A sprayer's boom folds up and down on a pin through a 25 mm square rail, and a pair of these lugs, one on each side of the rail, joins the boom to the pin. The pin is a 10 mm sleeve. A friction washer, 24 mm across and 1 mm thick, lies between rail and lug, and a 14 mm conical washer presses on the lug from outside, so that an unlocked boom stays put. The boom is a 25 mm square tube in line with the rail; its underside is 23 mm from the pin's axis, and its mitred end begins about 2 mm past the axis toward the tip. The boom swings from 62 degrees up to 67 down. Allow for a knock of 100 N fore or aft at its tip, 0.65 m out. 400 are needed a year, for outdoor use.

A flat lug in 3 mm S235 does this job, laser-cut and welded to the boom's side. The round end has a radius of 14 mm, so it covers the whole friction washer. The hole is 10.3 mm, free to turn on the sleeve.

A fore-and-aft knock is the real load. It makes 65 Nm, which the two lugs, 30 mm apart, take as a pull and a push of 2.2 kN. These forces act at the pin, 23 mm from the tube, and bend each lug in its own plane by 50 Nm. Just below the tube the lug is 31 mm wide, so the stress is about 104 MPa. Only 15 to 20 mm of that width lies on the mitred tube, so the weld is the weaker place, and a knock test has to prove it.

The lug reaches 30 mm from the pin and so overlaps the tube by 7 mm for the weld. Since the mitred tube covers only the tip side, the lug widens there by 4 mm to lengthen its seat. It stands off the tube by a 1 mm shim, as thick as the friction washer, so it can be flat and needs no joggle. The shim's designer is asked for a length of 32 mm, from 14 mm on the heel side of the pin's axis to 18 mm on the tip side, so that it backs the widened edge too. As drawn, the shim is only as long as the round end is wide, 28 mm: it ends 14 mm from the axis, backs only 12 to 16 mm of the lug on the tube, and leaves the widened edge over a 1 mm gap. It must be lengthened before the lugs are welded on.

The model, in FreeCAD:

```python
"""Pivot lug."""

import FreeCAD as App
import Part
from FreeCAD import Vector

TUBE = 25
BOOM_OFFSET = 35.5
LUG_T = 3
LUG_R = 14
SHIM_W = 7
LUG_TOP = BOOM_OFFSET - TUBE / 2 + SHIM_W
SLEEVE_D = 10

z0 = -LUG_T / 2
arc = Part.Arc(Vector(-LUG_R, 0, z0), Vector(0, -LUG_R, z0), Vector(LUG_R, 0, z0)).toShape()
sides = Part.makePolygon([
    Vector(LUG_R, 0, z0),
    Vector(LUG_R + 4, LUG_TOP, z0),
    Vector(-LUG_R, LUG_TOP, z0),
    Vector(-LUG_R, 0, z0),
])
outline = Part.Wire([arc] + sides.Edges)
lug = Part.Face(outline).extrude(Vector(0, 0, LUG_T))
bore = Part.makeCylinder(SLEEVE_D / 2 + 0.15, LUG_T + 2, Vector(0, 0, z0 - 1))

result = lug.cut(bore)
Part.show(result)
```
